This shaft carries torque out through the wall of a toy car's gear case. Measured from the bearing's inner end, outward positive, in mm:

- Bearing: plain plastic bore, 2.1 across, from 0 to 5.9. It is the only one.
- Inner gear: bore 1.98, from −3.95 to −0.15.
- Outer gear: bore 1.48, starts at 6.05, closed at 8.85. Its mouth is 1.83 across and narrows to the bore at 6.35.
- The shaft goes in from inside the case with the inner gear already on it; the outer gear follows from outside.
- Both gears must turn with it and stay on without glue.
- At most 1.5 mN m, at about 550 rpm, dry.
- 100,000 a year, 0 to 60 °C.

Torque does not set the size: 1.5 mN m in a 1.5 mm section gives 2.3 MPa. Assembly does. The outer gear's seat must pass through the bearing without scoring it, so the shaft is stepped, with a 2 mm journal and a 1.5 mm tip. Even with a knurl 0.08 mm proud, the tip clears the bore.

It is cold-headed from C10C wire, knurled and nickel-plated. The head, 2.8 across and 0.6 thick, stops the inner gear and gives the press an anvil when the outer gear goes on. A second knurl under the head drives the inner gear; the rest of the journal stays smooth for the bearing.

The journal is 9.85 mm long and ends level with the bearing. A cone of 0.45 mm leads down to the tip, which bottoms in the closed outer gear. The length of 12.8 mm under the head thus sets the end float.

The model, in CadQuery:

```python
"""Output shaft. The head bears on z = 0, which lies 3.95 mm inside the bearing's inner end; z points into the case, so the tip is at -z."""

import cadquery as cq

FLOAT = 0.15  # end float on each side
GEAR_FACE = 2
COMPOUND_LENGTH = 4.7
GEAR_CAP = 0.8
OUTPUT_HUB = 1.8
DRIVE_HUB = 1.3
THRUST_COLLAR = 0.3
PIN_D = 1.5
HEAD_HEIGHT = 0.6
JOURNAL_D, JOURNAL_HEAD_D, STEP_LENGTH = 2, 2.8, 0.45  # stepped pins, whose knurled tip passes clear through their bearing
PIN_SEAT = 4
PIN_CHAMFER = 0.2
CORE_HALF = 14.7
LEFT_PLATE = 1.5
COMPOUND_BOSS = CORE_HALF - PIN_SEAT
COMPOUND_Y = COMPOUND_BOSS - FLOAT - COMPOUND_LENGTH
OUTPUT_Y = COMPOUND_Y + GEAR_FACE + 0.4
LEFT_FACE = CORE_HALF + LEFT_PLATE
LEFT_THRUST = LEFT_FACE + 0.1
DRIVE_Y = LEFT_THRUST + FLOAT + THRUST_COLLAR
SHAFT_HEAD = OUTPUT_Y - OUTPUT_HUB
SHAFT_END = DRIVE_Y + GEAR_FACE + DRIVE_HUB - GEAR_CAP
OUTPUT_SHAFT = (LEFT_THRUST - SHAFT_HEAD, SHAFT_END - SHAFT_HEAD)


def head_profile(diameter):
    radius, c = diameter / 2, PIN_CHAMFER
    return [(radius, 0), (radius, HEAD_HEIGHT - c), (radius - c, HEAD_HEIGHT), (0, HEAD_HEIGHT)]


def tip_profile(length):
    return [(0, -length), (PIN_D / 2 - PIN_CHAMFER, -length), (PIN_D / 2, PIN_CHAMFER - length)]


def stepped_profile(journal, length):
    """Half section of a headed pin with a journal under the head, and a cone from there to the tip."""
    return [*tip_profile(length), (PIN_D / 2, -journal - STEP_LENGTH), (JOURNAL_D / 2, -journal), (JOURNAL_D / 2, 0), *head_profile(JOURNAL_HEAD_D)]


profile = stepped_profile(*OUTPUT_SHAFT)

result = cq.Workplane("XZ").polyline(profile).close().revolve(360, (0, 0, 0), (0, 1, 0))
```
